In light wind a charge controller raises the turbine's voltage with a switched choke. This is the magnetic part of that choke.

- Winding: 20 turns in a single layer, wire 1.6 mm over its enamel, put on by a toroid winder.
- Inductance with that winding: at least 15 µH with 6 A of direct current flowing.
- Switching frequency: 100 kHz.
- Room: 12.4 mm between circuit board and metal roof, of which the wound choke must leave 0.5 mm below and 1 mm above for resin. Its centre is 13 mm from the board's edge.
- Surroundings: about 80 °C, cast in epoxy.
- 20,000 a year, one per controller.

Direct current of 6 A would saturate an ungapped ferrite ring, so the core is pressed from iron-silicon-aluminium powder, whose gaps are spread through the material. At permeability 125 this ring gives 68 nH per turn squared: 20² × 68 nH = 27 µH with no current, and about 17 µH at 6 A.

The eye is set by the wire. Twenty turns side by side need 20 × 1.6 = 32 mm. A 12.7 mm bore offers π × (12.7 − 1.6) = 34.9 mm along the wire's centreline, so one layer fits with a small gap between first and last turn.

The ring is 20.3 mm outside and 6.4 mm high. Lying flat and wound, it is just under 10 mm high and 24 mm across, inside both limits. Its edges are rounded to 0.6 mm, and an epoxy coat covers it, so that the tight wire does not cut through its enamel on the core.

CAD program (CadQuery, mm):

```python
"""Choke core. Z = 0 is the underside of the wound choke, 0.5 mm above the board; BUILD is the room for the wire under the core."""

import cadquery as cq

RING_OD, RING_ID, RING_H, RING_R = 20.3, 12.7, 6.4, 0.6
BUILD = 1.7

result = (
    cq.Workplane("XY", origin=(0, 0, BUILD))
    .circle(RING_OD / 2)
    .circle(RING_ID / 2)
    .extrude(RING_H)
    .edges("%CIRCLE")
    .fillet(RING_R)
)
```
